- Seals the clip-on plastic cover of a wiper gearbox against splashes; there is no inner pressure, as the box is vented.
- Datum: the gearbox's output axis.
- Housing outline: a circle of 37 mm radius joined to the polygon (-37.5, -39.5), (-7, -39.5), (12, -24), (12, 2), (57, 2), (57, 53), (-19, 53), (-37.5, 6). Corners are rounded by 5 mm, and by 4 mm where the polygon meets the circle.
- Housing rim: a flat edge from 0.4 to 2.7 mm inside that outline.
- Cover: a flat ledge from 0.3 to 3.4 mm inside it, with a wall round it.
- Gap between rim and ledge when clipped: 2 mm.
- Four plastic clips give the only pressure.
- -20 to 90 °C, some grease. 100,000 a year.

Four plastic clips cannot squeeze solid rubber along so long an edge, so the seal is soft chloroprene foam. It is 3 mm thick and is pressed to 2 mm, a third of its height, which also takes up any warp in the cover.

The band follows the housing's outline 0.4 mm inside it, which leaves 0.1 mm to the cover's wall. Die-cut foam varies by more than that, so the band may touch the wall in places, but it is soft enough to be tucked in flat. It is 3 mm wide, which fills the cover's ledge and covers the whole width of the housing's rim, with 0.7 mm to spare on the inside.

That width is also about the least that a steel-rule die cuts cleanly in foam of this thickness. The part is a flat ring of one thickness, with no holes or tabs, because the cover's wall already keeps it in place.

The model, in CadQuery:

```python
"""Gasket."""

import math

import cadquery as cq

DRUM_R = 37
MOUTH = [(-37.5, -39.5), (-7, -39.5), (12, -24), (12, 2), (57, 2), (57, 53), (-19, 53), (-37.5, 6)]
GASKET_T = 3
GASKET_W = 3
GASKET_IN = 0.4


def on_drum(edge):
    """Whether an upright edge stands on the drum's circle."""
    c = edge.Center()
    return abs(math.hypot(c.x, c.y) - DRUM_R) < 0.1


def mouth(grow):
    """The gearbox's outline at the parting, grown or shrunk, as a plate."""
    # the drum's seam is turned to the side that lies within the polygon
    drum = cq.Workplane("XY").circle(DRUM_R).extrude(GASKET_T).rotate((0, 0, 0), (0, 0, 1), 180)
    plate = (
        cq.Workplane("XY")
        .polyline(MOUTH)
        .close()
        .extrude(GASKET_T)
        .union(drum)
    )
    plate = plate.edges("|Z").filter(lambda e: not on_drum(e)).fillet(5)
    plate = plate.edges("|Z").filter(on_drum).fillet(4)
    return (
        plate.faces("<Z")
        .wires()
        .toPending()
        .offset2D(grow)
        .extrude(GASKET_T, combine=False)
    )


result = mouth(-GASKET_IN).cut(mouth(-GASKET_IN - GASKET_W))
```
